Passes 6 kN from an earthed steel ring to a live thyristor stack, and insulates one from the other: 4,000 V test, in gel, up to 125 °C, for ten years. Datum: stack axis, at the top of the foil washer beneath.
- Washer: 26 mm across, with a 5 mm hole. A tail leaves toward +x at y = 8.5.
- Ring: 26 mm outside, 10 mm bore, underside at z = 5.3. It must stay centred.
- Gate contact on the axis: a cap 6.6 mm across with its top at z = 2.75. It pushes up with 1 N. A flat tail with its wire leaves toward +x, 1.6 mm wide, and must keep that direction.
- Plastic chimneys, about 7.2 mm across, at (±12.5, ±15.5).
- A live copper riser at y = 18, 15 mm wide. Opposite, ribs 8.4 mm over their outsides start at y = -17.5.
- 10,000 a year.

Steady load at 125 °C would make a thermoplastic creep and lose clamp force. The piece is compression moulded in BMC, a glass-filled thermoset. Under the ring it carries 13 MPa (6,000 N on 452 mm²).

It is a disc 32 mm across and 5.3 thick, centred by the chimneys. Its 3 mm overhang beyond washer and ring lengthens the surface path: over 11 mm round the edge, and about 8 mm at the washer's tail. A 9.8 mm boss, 1.5 high, centres the ring.

Below, a 6.9 mm recess, 2.75 deep, seats the contact's cap. A groove 2.4 mm wide leads its wire out toward +x. Above the groove, 2.55 mm of BMC is left, which sees 1.6 kV/mm in the test.

Two lugs on the -y side reach out between the chimneys, with about 0.4 mm of play. They stop the piece turning, which keeps the groove pointing at +x. All walls have 1° of draft.

The part in CadQuery (millimetres):

```python
"""Pressure piece. The thyristor's: thinner by the cathode washer, keyed between two chimneys, and housing the gate contact."""

import math

import cadquery as cq

BASE_T = 8
PEDESTAL_H = 1.5
CERAMIC_T = 1
LAP = 0.05
DISC_T = 1
ELEMENT_D = 32
SILICON_T = 0.5
PRESSER_T, BOSS_D, BOSS_H, LUG_X, LUG_H = 5.5, 9.8, 1.5, 7.5, 2.5
COPPER_T = 2.5
RISER_Y = 18
WALL = 2
CUP_H = 4.7
THIN = 0.8
CUP_LIFT = 0.6
SLIP = 0.15
CAP_D = 6.6
LEAF_T = 0.3
GROOVE_W = 2.4
FOIL_T = 0.2
CERAMIC_Z = BASE_T + PEDESTAL_H
LINK_Z = CERAMIC_Z + CERAMIC_T - LAP
ANODE_Z = LINK_Z + COPPER_T - LAP
SILICON_Z = ANODE_Z + DISC_T
CATHODE_Z = SILICON_Z + SILICON_T
PADDLE_Z = CATHODE_Z + DISC_T - LAP
PRESSER_Z = PADDLE_Z + COPPER_T
LEAF_H = CUP_LIFT + CUP_H  # above the gate


def make_recesses():
    """In the pressure piece: a seat for the contact's cap, and a groove for its wire."""
    depth = CATHODE_Z + LEAF_H + LEAF_T + THIN - PRESSER_Z - FOIL_T
    r = CAP_D / 2 + SLIP
    y = GROOVE_W / 2
    x = math.sqrt(r**2 - y**2)  # where the groove meets the seat
    end = ELEMENT_D / 2 + 1
    return (
        cq.Workplane("XY")
        .moveTo(x, -y)
        .lineTo(end, -y)
        .lineTo(end, y)
        .lineTo(x, y)
        .threePointArc((-r, 0), (x, -y))
        .close()
        .extrude(depth, taper=1)
    )


def make_diode_pressure_piece(t=PRESSER_T):
    """Insulates the clamp from the strap, and bears the thrust ring on its flat top, inside the overhang; the boss centres the ring."""
    boss = cq.Workplane("XY", origin=(0, 0, t)).circle(BOSS_D / 2).extrude(BOSS_H, taper=1)
    return cq.Workplane("XY").circle(ELEMENT_D / 2).extrude(t, taper=1).union(boss)


lug_profiles = (
    cq.Sketch()
    .push([(-LUG_X, -RISER_Y / 2), (LUG_X, -RISER_Y / 2)])
    .rect(WALL, RISER_Y)
    .reset()
    .vertices()
    .fillet(0.6)
    .reset()
)
lugs = cq.Workplane("XY").placeSketch(lug_profiles).extrude(LUG_H, taper=1)

result = make_diode_pressure_piece(PRESSER_T - FOIL_T).union(lugs).cut(make_recesses())
```
